A belt drive lies in an open pocket on the side of a robot's upper arm. This part closes the pocket, keeps fingers out and seals against coolant splash and dust.

- Pocket rim: flat, 7.5 mm wide. Its outline is four arcs, joined without corners: radius 72 about the elbow axis (0, 0), radius 58 about (−96, −212), a back of radius 800 joining these, and a hollow front of radius 520 about (459, −374). All in mm, x forward, z along the arm.
- Eight M3 threads, 8 deep, evenly spaced along the middle of the rim, the first at (0, 68).
- A soft gasket, 1.25 thick when squeezed, lies between.
- Pulley screws spin up to 3 mm proud of the rim.
- It is removed for belt changes, and may be knocked in use.
- Yearly need: 400.

The outline is all curves and the cover must survive knocks, so a shallow dish is cast in A356. At 400 a year a sand pattern is cheap, where a press tool for sheet would not pay.

The dish is 14 mm high, 3.5 mm thick at the top and 4.8 mm at the flanks. Its inside then stands 11.75 mm above the rim, 8.75 mm clear of the spinning screws. The flanks lean inward so that it leaves the sand, and the outer edge has a 9 mm radius, with no sharp corner to catch.

Only the sealing face is milled, from 2 mm of stock. At each screw a boss is left in the dish and a 9 mm seat is sunk from outside, leaving 5 mm under the head. The seat's centre is only 3.3 mm from the flank there, so the seat breaks out through the side, and the cutter leaves corners of about 43° where a hand meets them. All edges of the eight seats are therefore broken by 0.4 mm with a hand deburring tool, as the last step of machining. An M3 × 12 screw then has 5.75 mm in the thread.

CAD program (CadQuery, mm):

```python
"""Arm belt cover. The origin is on the shoulder axis and the elbow axis is at (0, -340): x is forward, y runs down the arm. The sealing face is on z = 0, the outside up."""

import math
import cadquery as cq

UPPER_L = 340  # shoulder axis to elbow axis
RIM_W = 7.5  # cover rims
ARM_TOP, ARM_KNEE, ARM_WAIST = (0, -UPPER_L, 72), (-96, -128, 58), (459, 34, -520)
KIDNEY = ((*ARM_TOP, 0), (*ARM_WAIST, 0), (*ARM_KNEE, 800))
COVER_WALL, COVER_GRIP, COVER_STOCK = 3.5, 5, 2
ARM_COVER_H = 14


def outline(hubs, inset=0, z=0):
    """The edges of a tangent outline, anticlockwise round hubs (x, y, radius, flank). flank is the radius of the arc to the next hub: 0 straight, negative hollow."""
    flanks = []
    for (x0, y0, r0, flank), (x1, y1, r1, _) in zip(hubs, hubs[1:] + hubs[:1]):
        a, b = cq.Vector(x0, y0, z), cq.Vector(x1, y1, z)
        span, along = (b - a).Length, (b - a).normalized()
        out = cq.Vector(along.y, -along.x, 0)
        if flank:
            run = (span ** 2 + (flank - r0) ** 2 - (flank - r1) ** 2) / (2 * span)
            centre = a + along * run - out * math.copysign(math.sqrt((flank - r0) ** 2 - run ** 2), flank * (flank - r0) * (flank - r1))
            n0, n1 = (a - centre) * (1 / (flank - r0)), (b - centre) * (1 / (flank - r1))
        else:
            n0 = n1 = along * ((r0 - r1) / span) + out * math.sqrt(1 - ((r0 - r1) / span) ** 2)
        flanks.append((a + n0 * (r0 - inset), n0, b + n1 * (r1 - inset), n1, flank))
    edges = []
    for (start, n0, end, n1, flank), following in zip(flanks, flanks[1:] + flanks[:1]):
        if flank:
            edges.append(cq.Edge.makeTangentArc(start, cq.Vector(-n0.y, n0.x, 0), end))
        else:
            edges.append(cq.Edge.makeLine(start, end))
        edges.append(cq.Edge.makeTangentArc(end, cq.Vector(-n1.y, n1.x, 0), following[0]))
    return edges


def dish(hubs, mouth, top, edge):
    """A drafted block between two outlines (inset, height), with its top edge rounded."""
    wires = [cq.Wire.assembleEdges(outline(hubs, inset, z)) for inset, z in (mouth, top)]
    block = cq.Workplane(obj=cq.Solid.makeLoft(wires, True))
    return block.faces(">Z").edges().fillet(edge)


CLEAR = {3: 3.4, 4: 4.5, 5: 5.5, 6: 6.6, 8: 9, 10: 11, 12: 13.5, 16: 18}


def rim_points(hubs, count):
    """Screws evenly spaced along the middle of a rim, the first straight below the first hub."""
    edges = outline(hubs, RIM_W / 2)
    total = sum(edge.Length() for edge in edges)
    x, y, r, _ = hubs[0]
    # the last edge runs round the first hub
    back = (r - RIM_W / 2) * (edges[-1].endPoint() - cq.Vector(x, y, 0)).getAngle(cq.Vector(0, -1, 0))
    points = []
    for k in range(count):
        at = (total * (1 + k / count) - back) % total
        for edge in edges:
            if at <= edge.Length():
                break
            at -= edge.Length()
        p = edge.positionAt(at / edge.Length())
        points.append((round(p.x, 2), round(p.y, 2)))
    return points


ARM_SCREWS = rim_points(KIDNEY, 8)


def cover(hubs, height, screws):
    """A cast dish with a rounded edge, and a sunk seat over a boss at each screw."""
    wall = COVER_WALL
    edge = min(height - 5, 13)

    # the draft is set out from COVER_STOCK below the sealing face
    rim = height / 12 - (height / 12 + 0.1) * height / (height + COVER_STOCK)
    skin = dish(hubs, (rim, 0), (height / 12, height), edge)

    room = dish(hubs, (wall + 1.2, -3), (height / 12 + wall + 1, height - wall), edge - wall)
    for x, y in screws:
        room = room.cut(cq.Workplane(obj=cq.Solid.makeCone(7, 8.5, height + 2, cq.Vector(x, y, -4))))

    # Seats are shown as milled. They break out through the flank, so all their edges are then broken by 0.4 by hand.
    return (
        skin.cut(room)
        .copyWorkplane(cq.Workplane("XY", origin=(0, 0, height)))
        .pushPoints(screws)
        .cboreHole(CLEAR[3], 9, height - COVER_GRIP)
    )


result = cover(KIDNEY, ARM_COVER_H, ARM_SCREWS)
```
